A stone saw's welded base has a front and a rear cross beam, and each begins with this length; 120 are needed a year. Measured from the wall post's inner face, it runs 1,450 mm to a butt joint with the next length. A 45-degree gusset stands on its first 286 mm, and ties to the other cross beam meet it at 1,010 mm and the next length at 1,700 mm.

An ear for a 40 mm pin is welded to its side at 1,400 mm, with a twin 100 mm further on. When the loaded table lifts, the pair loads the beam sideways with 66 kN, at 215 mm above the floor in front and 110 mm at the rear. A stiffening plate must go in through the joint end to back the ear. The beam has to stay between 85 and 320 mm above the floor, in a wet workshop.

The load is sideways bending between two ties, with some twist, so a closed section suits it. I take 150 x 200 x 6 mm box, sawn square to 1,450 mm, bevelled at the joint end and painted after welding.

With 66 kN at the joint, between ties 440 mm and 250 mm away, the moment is 66 x 0.44 x 0.25 / 0.69 = 10.5 kNm. The section modulus for sideways bending is 194 cm3, which gives 54 MPa. At the rear the load lies 85 mm under the beam's centre; that twist adds 66,000 x 85 / (2 x 144 x 194 x 6) = 17 MPa.

The wall beside an ear is the harder case, estimated at up to 200 MPa even with the plate behind it. That is why the steel is S355. The open end lets the stiffening plate in before the butt weld closes the tube. A square butt welded from outside only is good for walls up to about 4 mm, while this one has 6 mm and carries the full moment. So that end is bevelled by 30 degrees all round, down to a 1 mm land that the first run melts through. The next length needs the same bevel where it meets this one, and I ask its designer for it. With its centre 195 mm up, the beam spans 95 to 295 mm and stays in its room.

The model, in build123d:

```python
"""Left base beam. x = 0 is the end at the wall post; y = z = 0 is the section's centre, 195 mm above the floor."""

from build123d import *

WALL_X = 2600
POST = (200, 150, 5)
BEAM = (150, 200, 6)
BEVEL, LAND = 30, 1  # at the joint end, so that a weld from outside goes through the whole wall
SPAN = 2 * WALL_X - POST[0]
TABLE_X = -90
HINGE_X = 960
BEAM_ENDS = (-SPAN / 2, TABLE_X - HINGE_X, TABLE_X + HINGE_X, SPAN / 2)  # the base beams are butt-welded between the ears and ground flush


def box_section(w, h, wall):
    with BuildSketch() as sketch:
        RectangleRounded(w, h, 2 * wall)
        RectangleRounded(w - 2 * wall, h - 2 * wall, wall, mode=Mode.SUBTRACT)
    return sketch.sketch


ALONG_X = Plane.YZ
section = BEAM
length = BEAM_ENDS[1] - BEAM_ENDS[0]
plane = ALONG_X

with BuildPart() as part:
    extrude(plane * box_section(*section), length)
    joint_end = part.faces().sort_by(Axis.X)[-1]
    chamfer(joint_end.outer_wire().edges(), section[2] - LAND, angle=BEVEL, reference=joint_end)

result = part.part
```
